Each motor pad of a 550 g quadcopter needs a foot below it to land on. Take the pad's underside on the rotor axis as datum, with the supporting arm, 6 mm wide, running toward -x.

The pad is 3 mm thick and has a 5.5 mm centre hole. The clip on the motor's shaft uses the upper 1.5 mm of that hole. Four M2 motor screws with heads 3.5 mm across and 1.3 mm high come from below on a 12 mm circle, at 45 degrees to the arm. They must stay reachable and must not touch the ground.

The foot has to stay on by itself before any motor is fitted. The lowest other part of the aircraft hangs 4.4 mm below the datum. A bad landing puts 54 N on one foot, often on concrete. Quantity: 2,000 a year.

The foot must cushion 54 N and also hold itself in a plain hole, so a soft, tough material does both jobs: TPU, injection moulded in a simple two-plate tool.

It is 6 mm deep, which keeps the next lowest part 1.6 mm off flat ground. A spigot 5.8 mm across is squeezed into the 5.5 mm hole. It is 1.2 mm long, so 1.8 mm of the hole stays free for the shaft's clip.

The motor screws pass through a 2 mm web at the bottom of 4 mm pockets. Their heads sit well above the ground, and once fitted they clamp the foot as well. A fifth pocket and a 3.2 mm hole lie on the axis.

A tail 8 mm wide runs 13.5 mm along the arm, with its underside sloped up at the end. The outer walls and pockets have 2 degrees of draft.

The model, in CadQuery:

```python
"""Motor foot. The motor pad lies on z = 0, and the arm runs to -x."""

from math import sqrt
import cadquery as cq

FOOT_H = 6
M2_CLEAR = 2.2
GRIP, LEAD_IN = 0.3, 0.3  # a soft piece is stretched or squeezed by GRIP where it holds
DRAFT = 2
MOTOR_PCD, MOTOR_RELIEF = 12, 5.5  # motor face of sizes 1306 to 1506: four M2 on a 12 mm circle
FOOT_LOBE_R, FOOT_TAIL, FOOT_TAIL_W, FOOT_BORE = 3.2, 13.5, 8, 3.2
FOOT_NECK, FOOT_SHOULDER, FOOT_SHOULDER_R = 8, 7.2, 2.9
FOOT_POCKET_D, FOOT_WEB = 4, 2  # pockets for the heads of the motor screws
SPIGOT_H = 1.2  # plugs into the middle hole of the pad, and leaves 1.8 of it to the clip of the motor's shaft


def outline(corners):
    """A sketch from corners (x, y, radius)."""
    points = [cq.Vector(x, y, 0) for x, y, _ in corners]
    sketch = cq.Sketch().face(cq.Wire.makePolygon(points, close=True))
    for x, y, radius in corners:
        sketch = sketch.reset().vertices(cq.selectors.NearestToPointSelector((x, y, 0))).fillet(radius)
    return sketch.reset()


def mirrored(corners, x=1, y=1):
    return [(c[0] * x, c[1] * y, c[2]) for c in corners]


corner = MOTOR_PCD / 2 / sqrt(2) + FOOT_LOBE_R
tail = [(-FOOT_TAIL, FOOT_TAIL_W / 2, 1), (-FOOT_NECK, FOOT_TAIL_W / 2, 0.5)]
half = tail + [(-FOOT_SHOULDER, corner, FOOT_SHOULDER_R), (corner, corner, FOOT_LOBE_R)]

pad = cq.Workplane("XY").placeSketch(outline(half + mirrored(half, y=-1)[::-1])).extrude(-FOOT_H, taper=DRAFT)
wedge = (
    cq.Workplane("XZ")
    .polyline([(-FOOT_TAIL, -FOOT_WEB), (-FOOT_TAIL, -FOOT_H), (-FOOT_TAIL + FOOT_H - FOOT_WEB, -FOOT_H)])
    .close()
    .extrude(FOOT_TAIL_W, both=True)
)
spigot = (
    cq.Workplane("XY")
    .circle((MOTOR_RELIEF + GRIP) / 2)
    .extrude(SPIGOT_H)
    .faces(">Z")
    .edges()
    .chamfer(LEAD_IN)
)
top = cq.Workplane("XY", origin=(0, 0, SPIGOT_H))
web = cq.Workplane("XY", origin=(0, 0, -FOOT_WEB))

foot = (
    pad.cut(wedge)
    .union(spigot)
    .copyWorkplane(top)
    .pushPoints([(0, 0)])
    .hole(FOOT_BORE)
    .copyWorkplane(top)
    .polarArray(MOTOR_PCD / 2, 45, 360, 4)
    .hole(M2_CLEAR)
    # moulded pockets, which widen towards the bottom
    .copyWorkplane(web)
    .pushPoints([(0, 0)])
    .circle(FOOT_POCKET_D / 2)
    .cutBlind(-(FOOT_H - FOOT_WEB), taper=-DRAFT)
    .copyWorkplane(web)
    .polarArray(MOTOR_PCD / 2, 45, 360, 4)
    .circle(FOOT_POCKET_D / 2)
    .cutBlind(-(FOOT_H - FOOT_WEB), taper=-DRAFT)
)

result = foot
```
